Three insulated poles, about 75 kg, hang behind this cross wall of a 420 wide switchgear cabinet, and their drive sits in front. x is from the cabinet's left side, y back from the doors, z up. It fits between side walls at x 2 and 418, holed 4.9 at y 296, z 800 and 1250, and between z 755 and 1298. The poles' metal pads meet its rear face at y 280, x 78, 210 and 342; their M10 threads lie 35 either side, at z 866 and 1270. Each pole's sliding rods pass through, 24 at z 1215 and 20 at z 980, and a 20 square contact at z 1083. An M10 bolt through the wall at x 276, z 800 joins the earthing copper on its front, with its nut behind. Closed, a pole pulls 1620 N rearward at z 1215. A spring of 25 bore presses 955 N on the front at x 144, z 1215. Contacts up to z 1113 must show through ports at z 1136. Indoors, 1200 a year.

Poles and drive pull against each other through this wall, so it must stay flat. I use 3 mm galvanised sheet, punched and folded back on all four edges. The side flanges are 33 deep and take the rivets; those at top and bottom are 43.

A closed pole pulls near its upper bolts: 1620 × 349/404 = 1400 N falls on that pair. They sit 26 below the top edge, where the deep flange stiffens the sheet. The bolt holes are 11.

The rods must not rub on steel, so their holes are 28 and 24, which leaves 2 all round. The square contact gets a 22 square hole.

Each pole has a window 50 wide from z 1104 to 1160. Its lower edge lies 9 under the contacts' tops, and 10 of steel is left between it and the square hole.

The spring needs centring but no extra part: a boss is pressed 3 forward, 24 across at its foot, and fits the 25 bore.

The model, in CadQuery:

```python
"""Pole wall."""

import cadquery as cq

WIDTH = 420
MID = WIDTH / 2
SHEET = 2
STEP_Z = 753
RIVET_HOLE = 4.9
WALL_RIVETS = [(296, 800), (296, 1250)]
CONTROL_FLOOR_Z = 1298
POLES_X = (MID - 132, MID, MID + 132)
WALL_Y, WALL = 280, 3  # rear face and thickness of the wall that carries them
POLE_BOLT_X = 35
POLE_BOLTS_Z = (866, 1270)
BOTTLE_Z = 1215
BETWEEN_X = (MID - 66, MID + 66)  # half way from pole to pole
CONTACT_Z = 1083
EARTH_SHANK = 20
DRAW_Z = 980
DRAW_ROD = 20
PUSH_ROD = 24
ROD_PLAY = 3
SIGHT_Z = 1132
SIGHT_WINDOW = (50, 56)
SPRING_BOSS, SPRING_BOSS_HIGH = 18, 3
EARTH_X = BETWEEN_X[1]
EARTH_JOINT_Z = 800
EARTH_HOLE = 11


def block(x, y, z):
    """A box between the given limits."""
    size = [b - a for a, b in (x, y, z)]
    return cq.Workplane("XY", origin=(x[0], y[0], z[0])).box(*size, centered=False)


def window(size, radius, *centres):
    """Cutter for rounded windows in the wall."""
    return (
        cq.Workplane("XZ", origin=(0, WALL_Y, 0))
        .pushPoints(centres)
        .rect(*size)
        .extrude(WALL)
        .edges("|Y")
        .fillet(radius)
    )


face = WALL_Y - WALL
low, high = STEP_Z + SHEET, CONTROL_FLOOR_Z - 2

# web with the side flanges; the inside bend radius is one thickness
x0, x1 = SHEET, WIDTH - SHEET
z0, z1 = low + 2 * WALL, high - 2 * WALL
sides = (
    block((x0, x1), (face, WALL_Y + 30), (z0, z1))
    .edges("|Z and <Y")
    .fillet(2 * WALL)
    .cut(
        block((x0 + WALL, x1 - WALL), (WALL_Y, WALL_Y + 30), (z0, z1))
        .edges("|Z and <Y")
        .fillet(WALL)
    )
)

# web with the bottom and top flanges
x0, x1 = SHEET + 2 * WALL, WIDTH - SHEET - 2 * WALL
ends = (
    block((x0, x1), (face, WALL_Y + 40), (low, high))
    .edges("|X and <Y")
    .fillet(2 * WALL)
    .cut(
        block((x0, x1), (WALL_Y, WALL_Y + 40), (low + WALL, high - WALL))
        .edges("|X and <Y")
        .fillet(WALL)
    )
)

rivets = cq.Workplane("YZ").pushPoints(WALL_RIVETS).circle(RIVET_HOLE / 2).extrude(WIDTH)
wall = sides.union(ends).cut(rivets)

# holes for the poles' bolts, rods and earth contacts, and for the earthing copper's bolt
wall = (
    wall.copyWorkplane(cq.Workplane("XZ", origin=(0, WALL_Y, 0)))
    .pushPoints([(x + side * POLE_BOLT_X, z) for x in POLES_X for side in (-1, 1) for z in POLE_BOLTS_Z])
    .circle(11 / 2)
    .cutBlind(WALL)
    .pushPoints([(x, BOTTLE_Z) for x in POLES_X])
    .circle((PUSH_ROD + ROD_PLAY + 1) / 2)
    .cutBlind(WALL)
    .pushPoints([(x, DRAW_Z) for x in POLES_X])
    .circle((DRAW_ROD + ROD_PLAY + 1) / 2)
    .cutBlind(WALL)
    .pushPoints([(EARTH_X, EARTH_JOINT_Z)])
    .circle(EARTH_HOLE / 2)
    .cutBlind(WALL)
)
wall = wall.cut(window((EARTH_SHANK + 2, EARTH_SHANK + 2), 4, *[(x, CONTACT_Z) for x in POLES_X]))
wall = wall.cut(window(SIGHT_WINDOW, 8, *[(x, SIGHT_Z) for x in POLES_X]))

# emboss that centres the opening spring
boss = (
    cq.Workplane("XY", origin=(BETWEEN_X[0], face, BOTTLE_Z))
    .polyline([
        (0, 0),
        (SPRING_BOSS / 2 + SPRING_BOSS_HIGH, 0),
        (SPRING_BOSS / 2, -SPRING_BOSS_HIGH),
        (0, -SPRING_BOSS_HIGH),
    ])
    .close()
    .revolve(360, (0, 0, 0), (0, 1, 0))
)
wall = wall.union(boss).cut(boss.translate((0, WALL, 0)))

result = wall
```
